One wheel design has to serve at both ends of a pool robot's toothed rubber track: driven at the front by a 16-tooth pinion, with an equal gear taking power off for the brush (module 2, 20 degrees, both 48 mm from the axle), and idle at the rear. Measured outward from the side wall, the gears' teeth lie from 3 to 13 mm, the track's 97 teeth (3.5 mm high, 8.7 mm pitch in the middle of its 3.5 mm band, on axles 187 mm apart) from 4.4 to 25.2 mm, and the inner lip of a snap-on cover, 68.75 mm in radius, from 29.8 to 32 mm; the wheel turns on a fixed bush, 28.2 mm across and tapering outward by 0.6 degrees a side, between a flange at 1.7 mm and a disc at 28.4 mm. It sees 4.3 N m at most, and 150 N if the flooded robot lands on one wheel, in chlorinated water without grease; 80,000 are made a year. A driver must reach a housing screw behind the rear wheel, 57 mm from its axle.

Two sums fix the teeth. Of the track's 97 pitches, 43 lie on the straight runs, which leaves 54 for the two half turns, so the rim has 54 pockets. A 48 mm centre distance with 16-tooth gears inside a ring gives 64 teeth.

Glass-filled PBT takes up little water, so both pitches hold, and it moulds gear, rim and hub in one.

Pockets shut at both ends would guide the track but couldn't be moulded. They open inboard and outboard in turn instead; the shut ends, 2.8 mm thick, guide the track both ways with 0.6 mm of play. About 2.5 mm of wall remains between pockets and gear roots.

A 3 mm web with ten ribs carries the hub, and five 22 mm holes drain it. The bore follows the bush's taper with 0.15 mm of play a side. A bead of 69.15 mm radius holds the cover by 0.4 mm.

The part in CadQuery (millimetres):

```python
"""Wheel. z points outward, and z = 0 lies 1 mm outside the side wall."""

import math
import cadquery as cq

WALL, DRAFT, SLIGHT, SHUT_OFF = 3, 1, 0.6, 3.5  # wall of the mouldings; usual and least draft, and the lean of faces on which a mould's halves close
COVE = WALL / 2
BELT_IN = 72.5
WHEEL_TEETH = 54
TOOTH_H = 3.5
GUIDE_T = 2.8
STRETCH_R = 0.6
MODULE = 2
RING_TEETH = 64
BACKLASH = 0.3
WHEEL_R, WHEEL_W, WEB_FROM, WEB_TO = BELT_IN + STRETCH_R, 27.6, 15, 18
BUSH_D = 28.2
PETALS = 5


def tan(degrees):
    return math.tan(math.radians(degrees))


def polar(r, degrees):
    return r * math.cos(math.radians(degrees)), r * math.sin(math.radians(degrees))


def involute(teeth, root, tip, thick, z, grow=0):
    """The outline of a 20 degree spur gear at height z, a tooth on +x."""
    pitch = MODULE * teeth / 2
    base = pitch * math.cos(math.radians(20))
    low, root, tip = max(base, root) + 0.3, root + grow, tip + grow

    def roll(a):
        return math.tan(a) - a

    def half(r):
        return math.degrees((thick / 2 + grow * 1.1) / pitch + roll(math.radians(20)) - roll(math.acos(min(base / r, 1))))

    flanks = []
    for k in range(teeth):
        for s in (-1, 1):
            flank = [cq.Vector(*polar(r, 360 * k / teeth + s * half(r)), z) for r in (root, (low + tip) / 2, tip)]
            flanks.append(flank if s < 0 else flank[::-1])
    edges = []
    for flank, after in zip(flanks, flanks[1:] + flanks[:1]):
        edges += [cq.Edge.makeThreePointArc(*flank), cq.Edge.makeLine(flank[-1], after[0])]
    return cq.Wire.assembleEdges(edges)


def wheel_pockets(inboard):
    """For the track's teeth. They open inboard and outboard in turn, so that their shut ends guide the track on both sides."""
    root, depth = WHEEL_R - TOOTH_H - 0.4, WHEEL_W - GUIDE_T
    if inboard:  # the mould's halves close on each other beside these, and their flanks lean for that
        slab = (
            cq.Workplane("XY")
            .moveTo((root + WHEEL_R + 5) / 2, 0)
            .rect(WHEEL_R + 5 - root, 12)
            .extrude(depth, taper=SLIGHT)
        )
        pocket = (
            cq.Workplane("XY")
            .polyline([(root - 1, -1), (WHEEL_R + 0.3, -2.5), (WHEEL_R + 0.3, 2.5), (root - 1, 1)])
            .close()
            .offset2D(depth * tan(SHUT_OFF), "intersection")
            .extrude(depth, taper=SHUT_OFF)
            .intersect(slab)
        )
    else:
        pocket = (
            cq.Workplane("XY", origin=(0, 0, WHEEL_W))
            .polyline([(root, -1.6), (WHEEL_R + 1, -3), (WHEEL_R + 1, 3), (root, 1.6)])
            .close()
            .extrude(-depth, taper=SLIGHT)
        )
    first = 360 / WHEEL_TEETH if inboard else 0
    return (
        cq.Workplane("XY")
        .polarArray(0, first, 360, WHEEL_TEETH // 2)
        .eachpoint(lambda loc: pocket.val().moved(loc))
    )


ring, bore, slim = MODULE * RING_TEETH / 2, BUSH_D / 2 + 0.15, WHEEL_W / 2 * tan(SLIGHT)

# with the bead for the cover
wheel = (
    cq.Workplane("XZ")
    .moveTo(0, 0)
    .lineTo(WHEEL_R + slim, 0)
    .lineTo(WHEEL_R - slim, WHEEL_W)
    .lineTo(68.7 + 0.4, WHEEL_W)
    .tangentArcPoint((68.7, WHEEL_W + 0.4), relative=False)
    .lineTo(68.7, 31)
    .lineTo(69.15, 31.6)
    .lineTo(69.15, 32.4)
    .lineTo(68.4, 33.8)
    .lineTo(0, 33.8)
    .close()
    .revolve(360, (0, 0, 0), (0, 1, 0))
)
wheel = wheel.cut(wheel_pockets(True)).cut(wheel_pockets(False))

hollow = (
    cq.Workplane("XZ")
    .polyline([(bore + 2.8, WEB_TO), (66.7, WEB_TO), (66.9, 34), (0, 34), (0, 27), (bore + 2.6, 27)])
    .close()
    .revolve(360, (0, 0, 0), (0, 1, 0))
    .edges("<Z")
    .fillet(COVE)
)
wheel = wheel.cut(hollow)

# the ring gear
teeth = [
    involute(RING_TEETH, ring - 0.75 * MODULE, ring + 1.25 * MODULE, (math.pi * MODULE + BACKLASH) / 2, z, grow)
    for z, grow in ((0, WEB_FROM * tan(SLIGHT)), (WEB_FROM, 0))
]
wheel = wheel.cut(cq.Workplane(obj=cq.Solid.makeLoft(teeth, True)))

hub = cq.Solid.makeCone(
    bore + 2.8,
    bore + 2.8 - (WEB_FROM - 1) * tan(DRAFT),
    WEB_FROM - 1,
    cq.Vector(0, 0, WEB_FROM),
    cq.Vector(0, 0, -1),
)
wheel = (
    wheel.union(cq.Workplane(obj=hub))
    .edges(cq.selectors.NearestToPointSelector((0, 0, WEB_FROM)))
    .fillet(COVE)
)

ribs = (
    cq.Workplane("XY", origin=(0, 0, WEB_TO))
    .polarArray(42, 90 / PETALS, 360, 2 * PETALS)
    .rect(52, 2)
    .extrude(25 - WEB_TO, taper=DRAFT)
)
wheel = wheel.union(ribs)

# drain holes, which also let a driver through to the housing screw behind the rear wheel
drains = cq.Workplane("XY").polarArray(51, 0, 360, PETALS).circle(11).extrude(40, both=True)
wheel = wheel.cut(drains)

bush_seat = (
    cq.Workplane("XZ")
    .polyline([(0, 0), (bore + 1.5, 0), (bore, 1.5), (bore - 26 * tan(SLIGHT), 27.5), (0, 27.5)])
    .close()
    .revolve(360, (0, 0, 0), (0, 1, 0))
)
wheel = wheel.cut(bush_seat)

result = wheel
```
